- Takes charging current from a sprung wire when a robot mower parks.
- Two are used, on a flat plastic field on the mower's back. Datum: a point 24 mm to one side of the mower's centre line; the twin's point lies 24 mm to the other side.
- The wire is 2 mm thick, runs fore and aft over the datum and touches 2.5 mm ahead of it with about 6 N. Parking scatters this by 10 mm fore and aft and 5 mm sideways.
- The lead's M3 screw comes through the field 10.5 mm ahead of the datum and 10.5 mm further outboard. Its head is 5.7 mm across.
- The field reaches 19 mm behind the datum, 21 mm ahead and 27 mm outboard. The plate lies in a square recess in it, centred on the datum, 0.5 mm deep and 0.15 mm larger than the plate on every side, with corners of 3 mm radius.
- 1.8 A, in rain and sun; the wire wipes it several times a day.
- 60,000 a year.

Parking scatter sets the size. The wire may touch from 7.5 mm behind the datum to 12.5 mm ahead, so a plate of 32 x 32 mm catches it with 3.5 mm to spare at the tighter end. Between the twins 16 mm of plastic remains, which limits the leakage through a film of rain.

Brass C260 conducts well and blanks cleanly. It is 0.8 mm thick, pierced and blanked in one stroke, tumbled so that no burr catches the wire, and nickel plated against tarnish.

The single 3.3 mm hole lies on the diagonal, 10.5 mm from the middle both ways. Turned by a quarter, the same plate therefore serves the other side. There the screw's head stays 6.6 mm clear of the wire, more than the sideways scatter. The corners have a 3 mm radius, like those of the recess, which keeps the plate from turning about its one screw.

The part in OpenSCAD (millimetres):

```openscad
// Charging plate.

$fn = 96;

SMALL_CLEAR_D = 3.3;
CHARGE_SIZE = 32;
CHARGE_T = 0.8;
CHARGE_SCREW = 10.5;
CORNER_R = 3;

linear_extrude(CHARGE_T)
    difference() {
        offset(r = CORNER_R)
            square(CHARGE_SIZE - 2 * CORNER_R, center = true);
        translate([CHARGE_SCREW, CHARGE_SCREW])
            circle(d = SMALL_CLEAR_D);
    }
```
